A drone's controller housing sits on top of a 35 mm carbon tube. We need the strap that passes under the tube and pulls the housing down on it.

Take the tube's axis as datum. The housing's screw ears have their undersides 17 mm above it, with M3 threads 23.5 mm to either side. The screws come from below, with 5.5 mm heads and a straight key, and are tightened to 0.6 N m, about 1,000 N each. The strap must still pull after the parts have settled, and must not cut into the tube.

It lives in spray and vibration. 4,000 a year.

With 4,000 a year, a U with ears is a natural die casting: A380, tumbled and painted, with the legs opening by 1.5° to leave the die.

The U is 20 mm wide, 2.5 mm thick and fits the tube's 17.5 mm radius, so the load spreads over its underside. The ears stop 16 mm above the axis, which leaves 1 mm to the housing for pulling down.

The screws decide the rest. Each pulls with 1,000 N, about 4.3 mm outside the middle of the U's leg. A bare leg, 20 x 2.5 mm, would see about 210 MPa in bending, above A380's yield of 160. So each ear is 5.5 mm thick and stands on two gussets that run down round the U. The gussets flank a gap 6.6 mm wide, enough for the 5.5 mm head and its key.

The part in build123d (millimetres):

```python
"""Pod strap."""

import math
from build123d import *

M3_CLEAR = 3.4
DRAFT = 1.5
TUBE_D = 35
STRAP_W = 20
STRAP_T = 2.5
STRAP_TOP = 16
EAR_Y, EAR_W, EAR_T = 23.5, 7, 5.5
GUSSET_X, GUSSET = (3.3, 7.3), [(27, STRAP_TOP), (26.4, 2, 12), (21, -11, 12), (8, -17.5)]  # one on each side of a screw's head, from the ear down round the U


def sin(degrees):
    return math.sin(math.radians(degrees))


def cos(degrees):
    return math.cos(math.radians(degrees))


def tan(degrees):
    return math.tan(math.radians(degrees))


def level(z, down=False):
    """A level sketch plane at that height; down turns it over about x."""
    return Plane((0, 0, z), (1, 0, 0), (0, 0, -1 if down else 1))


def along(x):
    """A sketch plane of y and z at that x; it extrudes toward +x."""
    return Plane.YZ.offset(x)


def rect(x0, x1, y0, y1, r=0):
    return [(x0, y0, r), (x1, y0, r), (x1, y1, r), (x0, y1, r)]


def both_sides(half):
    """An outline from its +x half."""
    return [*half, *((-x, *rest) for x, *rest in reversed(half))]


def anticlockwise(corners):
    corners = [(*c, 0)[:3] for c in corners]
    area = sum(a[0] * b[1] - b[0] * a[1] for a, b in zip(corners, corners[1:] + corners[:1]))
    return corners if area > 0 else corners[::-1]


def inset(corners, by):
    """The outline moved inward, its corner radii kept concentric."""
    corners, moved = anticlockwise(corners), []
    for a, (x, y, r), b in zip(corners[-1:] + corners, corners, corners[1:] + corners[:1]):
        p, q = Vector(x - a[0], y - a[1]).normalized(), Vector(b[0] - x, b[1] - y).normalized()
        shift = Vector(-p.Y - q.Y, p.X + q.X) * (by / (1 + p.dot(q)))
        moved.append((x + shift.X, y + shift.Y, r and max(r - math.copysign(1, p.cross(q).Z) * by, 0.3)))
    return moved


def outline(corners, plane=Plane.XY):
    """A sketch through corners (x, y) or (x, y, radius)."""
    corners, spans = anticlockwise(corners), []
    for a, (x, y, r), b in zip(corners[-1:] + corners, corners, corners[1:] + corners[:1]):
        at = Vector(x, y)
        p, q = (Vector(a[:2]) - at).normalized(), (Vector(b[:2]) - at).normalized()
        half = p.get_angle(q) / 2
        spans.append((at + p * (r / tan(half)), at + (p + q).normalized() * (r / sin(half) - r), at + q * (r / tan(half))) if r else (at,))
    with BuildSketch(plane) as sketch:
        with BuildLine():
            for span, following in zip(spans, spans[1:] + spans[:1]):
                if len(span) > 1:
                    ThreePointArc(*span)
                if (following[0] - span[-1]).length > 1e-6:
                    Line(span[-1], following[0])
        make_face()
    return sketch.sketch


def pad(plane, corners, height, draft=0, mode=Mode.ADD):
    """Extrudes an outline; with draft it narrows as it rises."""
    if draft:
        return loft([outline(corners, plane), outline(inset(corners, height * tan(draft)), plane.offset(height))], ruled=True, mode=mode)
    return extrude(outline(corners, plane), height, dir=plane.z_dir, mode=mode)


def pocket(plane, corners, depth, draft=0):
    return pad(plane, corners, depth, draft, Mode.SUBTRACT)


def turned(profile, at=(0, 0, 0), axis=(0, 0, 1), mode=Mode.ADD):
    """Revolves (radius, height) corners about an axis."""
    frame = Plane(at, z_dir=axis)
    return revolve(outline(profile, Plane(at, frame.x_dir, -frame.y_dir)), Axis(at, axis), mode=mode)


def peg(at, axis, d, height, draft=0, mode=Mode.ADD):
    return turned([(0, 0), (d / 2, 0), (d / 2 - height * tan(draft), height), (0, height)], at, axis, mode)


def bore(at, axis, d, depth, draft=0):
    return peg(at, axis, d, depth, draft, Mode.SUBTRACT)


Z = Vector(0, 0, 1)


def u_section(r, top):
    """A U of that radius whose legs open a little, for draft."""
    heel = r * (1 - sin(DRAFT)) / cos(DRAFT)
    return both_sides([(heel, -r, r), (heel + (top + r) * tan(DRAFT), top)])


def u_clamp(x0, x1, screws):
    """A U round the tube, and gusseted ears that stop 1 short of the housing."""
    outer, (near, far), reach = TUBE_D / 2 + STRAP_T, GUSSET_X, EAR_Y + EAR_W / 2
    pad(along(x0 - 1), u_section(outer, STRAP_TOP), x1 - x0 + 2)
    for x in screws:
        web = pad(along(x - far - 1), both_sides(GUSSET), 2 * far + 2, mode=Mode.PRIVATE)
        add(web & pad(level(STRAP_TOP, down=True), rect(x - far, x + far, -reach - 2, reach + 2), 40, 2, Mode.PRIVATE))
        room = pad(level(STRAP_TOP - EAR_T, down=True), rect(x - near, x + near, -reach - 1, reach + 1), 40, -2, Mode.PRIVATE)  # for the screw's head and its key
        add(room - pad(along(x - far), u_section(outer, STRAP_TOP), 2 * far, mode=Mode.PRIVATE), mode=Mode.SUBTRACT)
        for s in (1, -1):
            bore((x, s * EAR_Y, STRAP_TOP), -Z, M3_CLEAR + 0.2, EAR_T, DRAFT)
    pad(level(STRAP_TOP, down=True), rect(x0, x1, -35, 35), 50, 1, Mode.INTERSECT)


with BuildPart() as strap:
    u_clamp(-STRAP_W / 2, STRAP_W / 2, [0])
    pocket(along(-STRAP_W), u_section(TUBE_D / 2, STRAP_TOP + 1), 2 * STRAP_W)

result = strap.part
```
